Customers can clip a light plastic cover over the end of a motor. The motor's own end cap offers nothing for it to catch on, so four small catches are wanted.

- Each is held by one of the cap's M3 screws, which run parallel to the motor's axis, 45 mm from it. The cap's flange ends 6.75 mm outboard of the screw, and its upper edge is rounded to 0.6 mm. The cap's walls, which rise from the flange, come as near as 5.5 mm to a screw's axis.
- The motor's shell, 104 mm across, lies below the flange.
- The cover's nib needs a 4 mm hole that faces outwards, 10 mm below the flange's upper face, and enters it by 1 mm.
- The cover pulls outwards with up to 10 N at each nib.
- Indoor air, some damp.
- Yearly need: 8,000.

A bent angle is enough: a foot under the screw and a leg down the side of the shell. At 8,000 a year it pays to blank, pierce and bend it from strip, in DC01 steel 0.91 mm thick, zinc-plated against damp.

The leg's inner face stands 7.4 mm out from the screw. That clears the flange, whose rounded edge makes room for the bend, and leaves 0.4 mm to the shell. Gap and sheet together give 1.3 mm of depth, so the 1 mm nib doesn't touch the shell.

The strip is 10.5 mm wide, which leaves 3.25 mm on each side of the 4 mm hole. At the bend, 10 N on a 10 mm lever gives 100/(10.5 × 0.91²/6) = 69 MPa, well within soft steel. The inside bend radius is 1 mm, about the sheet's thickness, so the metal doesn't crack. Both ends are rounded about their holes, which leaves no corners to catch a hand and keeps the foot 0.25 mm clear of the cap's walls.

The part in CadQuery (millimetres):

```python
"""Tab. An angle tab: its foot lies under a cap screw at the origin, its leg along the motor shell."""

import cadquery as cq

CLEAR = {3: 3.4, 4: 4.5, 5: 5.5, 6: 6.6, 8: 9}
TIE_R = 45
SHIELD_FACE_Z = 107.5
CAP_WALL = 2
CAP_FLANGE_Z = SHIELD_FACE_Z + CAP_WALL
TAB_W = 10.5
TAB_T = 0.91
TAB_BEND_R = 1
TAB_R = 52.4
TAB_HOLE_D = 4
TAB_HOLE_Z = 99.5
CAP_M = 3

inside, reach = TAB_R - TIE_R, CAP_FLANGE_Z - TAB_HOLE_Z
section = (
    cq.Workplane("XZ")
    .moveTo(0, 0)
    .lineTo(inside - TAB_BEND_R, 0)
    .tangentArcPoint((inside, -TAB_BEND_R), relative=False)
    .lineTo(inside, -reach)
    .lineTo(inside + TAB_T, -reach)
    .lineTo(inside + TAB_T, -TAB_BEND_R)
    .tangentArcPoint((inside - TAB_BEND_R, TAB_T), relative=False)
    .lineTo(0, TAB_T)
    .close()
)
foot_end = cq.Workplane("XY").circle(TAB_W / 2).extrude(TAB_T)
leg_end = cq.Workplane("YZ", origin=(inside, 0, -reach)).circle(TAB_W / 2).extrude(TAB_T)

tab = (
    section.extrude(TAB_W / 2, both=True)
    .union(foot_end)
    .union(leg_end)
    .faces(">Z").workplane(origin=(0, 0, 0)).hole(CLEAR[CAP_M])
    .faces(">X").workplane(origin=(0, 0, -reach)).hole(TAB_HOLE_D)
)

result = tab
```
